This piece closes the front of a stepper motor, bolts it to a machine and holds the front shaft bearing; 6,000 are needed a year, for dry indoor use. With z rearward from the mounting face, the machine offers four bolt positions on a 47.14 mm square, for 5 mm holes, and a bore for a 38.1 mm pilot, 1.6 mm high, while the stator starts at z 11, 57.15 mm square, with corners relieved from 18.8 mm off the axis and a 35 mm bore. Four M3 screws with heads 5.6 by 2.4 mm enter from the front at (16, 25.5) and its quarter turns, coil ends fill radii 19.3 to 26.2 mm from z 5.8, the rotor starts at z 12.5 round an 8 mm shaft, and a 22 by 7 mm bearing ends at z 10.8 behind 0.8 mm of washer and shim, loading the piece with 106 N across and 70 N along.

A square flange, a ring-shaped hollow and a central hub in one piece, 6,000 times a year, suit die-cast A380. Walls lean at least 1° for release, and faces that matter carry stock for turning.

The stator spigot and the bearing seat are turned from the same side, so the bearing runs true to the stator's bore. The spigot is 34.96 mm across and 0.8 mm high, which leaves 0.7 mm to the rotor. The seat's floor is at z 3, where washer and shim lie.

The flange is 4 mm thick and keeps the full square, since the bolts need its corners; behind it the body follows the stator's relieved outline. The coil room starts at z 3.5, 2.3 mm clear of the coil ends. Notches 2.7 mm deep sink the screw heads 0.3 mm below the mounting face. A shallow relief round the pilot lets the facing tool run out at its foot. The shaft hole is 8.6 mm.

The model, in FreeCAD:

```python
"""Front bell."""

import math
import FreeCAD as App
import Part
from FreeCAD import Vector

FRAME = 57.15  # NEMA 23
HALF = FRAME / 2
LOBE, LOBE_R, RELIEF_R = 18.8, 2, 4.5  # the corners are relieved for the mounting screws
Z_STACK = 11
TIE_AT = (16, 25.5)  # tie screws, repeated on each quarter
STOCK, SIDE_STOCK = 0.6, 0.4  # machining stock on cast faces and diameters
DRAFT, CORE_DRAFT = 1, 2
LEAD = 0.3  # lead-in chamfer of seats and spigots
SLIP = 0.04  # play of a spigot in its bore
M3_CLEAR = 3.4
FLANGE_T, FLANGE_R = 4, 2
MOUNT_PITCH, MOUNT_D = 47.14, 5  # NEMA 23
PILOT_D, PILOT_H, PILOT_RECESS_D = 38.1, 1.6, 26  # NEMA 23 pilot
FACE_RELIEF_D, FACE_RELIEF_H = 47.2, 0.4
PILOT_HOLE_D, PILOT_HOLE_PITCH, PILOT_HOLE_H = 4, 16, 1.3
TIE_NOTCH_W, TIE_NOTCH_H = 7, 2.7  # the heads lie 0.3 under the mounting face
SHAFT_HOLE_D = 8.6
BELL_ROOM_D = 53.2
FRONT_ROOM_H = 7.5
SPIGOT_H, SPIGOT_LEAD, SPIGOT_BORE_D, BEARING_BOSS_D = 0.8, 0.2, 31.4, 27  # the bell centres in the stator's bore
FRONT_SEAT = 8
BEARING_RELIEF_D = 16
MAIN_BEARING = (8, 22, 7, 12.5, 13)  # 608: bore, outside, width, and the two rings where they meet
STATOR_BORE = 35
SHOE = 19.5


def outline(corners, z=0):
    """A wire through corners (x, y) or (x, y, radius), at height z."""
    points = [Vector(x, y, z) for x, y, *radius in corners]
    bends = []
    for k, (x, y, *radius) in enumerate(corners):
        corner = points[k]
        if radius:
            back = (points[k - 1] - corner).normalize()
            ahead = (points[(k + 1) % len(points)] - corner).normalize()
            half = back.getAngle(ahead) / 2
            reach = radius[0] / math.tan(half)
            middle = corner + (back + ahead).normalize() * (radius[0] / math.sin(half) - radius[0])
            bends.append([corner + back * reach, middle, corner + ahead * reach])
        else:
            bends.append([corner])
    edges = []
    for bend, following in zip(bends, bends[1:] + bends[:1]):
        if len(bend) == 3:
            edges.append(Part.Arc(*bend).toShape())
        edges.append(Part.LineSegment(bend[-1], following[0]).toShape())
    return Part.Wire(edges)


def turned(corners):
    """A round piece, from corners (r, z) of half its section."""
    section = Part.Face(outline(corners))
    section.rotate(Vector(0, 0, 0), Vector(1, 0, 0), 90)
    return section.revolve(Vector(0, 0, 0), Vector(0, 0, 1), 360)


def drafted(profile, height, angle):
    """A prism whose sides lean in by the draft angle as they leave the parting plane."""
    return Part.makeLoft([profile(0, -STOCK), profile(lean(height, angle), height - STOCK)], True, True)


def turned_by(corners, angle):
    c, s = math.cos(math.radians(angle)), math.sin(math.radians(angle))
    return [(x * c - y * s, x * s + y * c, *rest) for x, y, *rest in corners]


def quarters(point):
    return [turned_by([point], 90 * k)[0] for k in range(4)]


def lean(height, angle):
    return height * math.tan(math.radians(angle))


def flange(inset, z):
    return outline(quarters((HALF - inset, HALF - inset, FLANGE_R - inset)), z)


def lobed(inset, z):
    """The motor's cross-section: a square with relieved corners."""
    side, lobe = HALF - inset, LOBE - inset
    corner = [(side, lobe, LOBE_R - inset), (lobe, lobe, RELIEF_R + inset), (lobe, side, LOBE_R - inset)]
    return outline([point for k in range(4) for point in turned_by(corner, 90 * k)], z)


def bell_room(depth, seat, through):
    """The cast hollow of a bell as corners (r, depth behind the stator's face)."""
    top, wall, hub = -SPIGOT_H - STOCK, BELL_ROOM_D / 2, STATOR_BORE / 2 + SIDE_STOCK
    groove, boss, pocket = SPIGOT_BORE_D / 2, BEARING_BOSS_D / 2, MAIN_BEARING[1] / 2 - LEAD
    relief, hole = BEARING_RELIEF_D / 2, SHAFT_HOLE_D / 2
    return [
        (0, top - 1), (wall + 0.1, top - 1), (wall - lean(depth, CORE_DRAFT), depth, 1),
        (hub + lean(depth - top, CORE_DRAFT), depth, 1), (hub, top), (groove, top),
        (groove - 0.35, 5.5, 0.6), (boss + 0.25, 5.5, 0.6), (boss, 0.5), (pocket, 0.5),
        (pocket - 0.4, seat - SIDE_STOCK, 0.6), (relief + 0.2, seat - SIDE_STOCK), (relief, seat + 0.6),
        (hole + lean(through - seat, CORE_DRAFT), seat + 0.6), (hole, through), (0, through),
    ]


def bell_seats(seat):
    """What the lathe takes from a bell's inner side: stator face with spigot, and bearing seat."""
    spigot, bore = (STATOR_BORE - SLIP) / 2, MAIN_BEARING[1] / 2
    face = [(FRAME, -3), (FRAME, 0), (spigot, 0), (spigot, SPIGOT_LEAD - SPIGOT_H), (spigot - SPIGOT_LEAD, -SPIGOT_H), (BEARING_BOSS_D / 2, -SPIGOT_H), (BEARING_BOSS_D / 2, -3)]
    pocket = [(0, 0), (bore + LEAD + 0.5, 0), (bore, 0.5 + LEAD), (bore, seat), (0, seat)]
    return face, pocket


def facing_rear(corners):
    return [(r, Z_STACK - depth, *radius) for r, depth, *radius in corners]


def tie_notch(inset, z):
    x, y = TIE_AT
    r = (TIE_NOTCH_W + 0.3) / 2 - inset
    left, right = Vector(x - r, y, z), Vector(x + r, y, z)
    out = Vector(0, TIE_NOTCH_W, 0)
    return Part.Wire([
        Part.Arc(left, Vector(x, y - r, z), right).toShape(),
        Part.LineSegment(right, right + out).toShape(),
        Part.LineSegment(right + out, left + out).toShape(),
        Part.LineSegment(left + out, left).toShape(),
    ])


def tie_notches():
    """Room for the tie screws' heads, open to the sides."""
    notch = drafted(tie_notch, TIE_NOTCH_H + STOCK, 4)
    return [notch.rotated(Vector(0, 0, 0), Vector(0, 0, 1), 90 * k) for k in range(4)]


def front_bell_casting():
    pilot, recess, relief = PILOT_D / 2 + SIDE_STOCK, PILOT_RECESS_D / 2, FACE_RELIEF_D / 2
    crest = -PILOT_H - STOCK
    bell = drafted(flange, FLANGE_T + STOCK, DRAFT)
    bell = bell.fuse(drafted(lobed, Z_STACK + 2 * STOCK, DRAFT)).removeSplitter()
    # pilot ring, inside a shallow relief of the mounting face
    bell = bell.cut(turned([(0, -STOCK), (relief + 0.1, -STOCK), (relief - 0.1, FACE_RELIEF_H), (0, FACE_RELIEF_H)]))
    ring = turned([(0, 0), (recess - 0.2, 0, 0.6), (recess + 0.1, crest), (pilot - 0.15, crest), (pilot, FACE_RELIEF_H), (0, FACE_RELIEF_H)])
    bell = bell.fuse(ring).removeSplitter()
    for x in (-PILOT_HOLE_PITCH / 2, PILOT_HOLE_PITCH / 2):
        r = PILOT_HOLE_D / 2
        bell = bell.cut(Part.makeCone(r, r - lean(PILOT_HOLE_H, 5), PILOT_HOLE_H, Vector(x, 0, 0)))
    for notch in tie_notches():
        bell = bell.cut(notch)
    # hub and room for the coil ends
    hub_h = SPIGOT_H + STOCK
    bell = bell.fuse(Part.makeCylinder(SHOE, 2 * hub_h, Vector(0, 0, Z_STACK - hub_h))).removeSplitter()
    return bell.cut(turned(facing_rear(bell_room(FRONT_ROOM_H, FRONT_SEAT, Z_STACK))))


pilot = PILOT_D / 2
bell = front_bell_casting()
for cut in bell_seats(FRONT_SEAT):
    bell = bell.cut(turned(facing_rear(cut)))
face = [(FRAME, -3), (FRAME, 0), (pilot, 0), (pilot, LEAD - PILOT_H), (pilot - LEAD, -PILOT_H), (0, -PILOT_H), (0, -3)]
bell = bell.cut(turned(face))
for x, y in quarters((MOUNT_PITCH / 2, MOUNT_PITCH / 2)):
    bell = bell.cut(Part.makeCylinder(MOUNT_D / 2, Z_STACK + 10, Vector(x, y, -5)))
for x, y in quarters(TIE_AT):
    bell = bell.cut(Part.makeCylinder(M3_CLEAR / 2, Z_STACK + 10, Vector(x, y, -5)))

result = bell.removeSplitter()
Part.show(result)
```
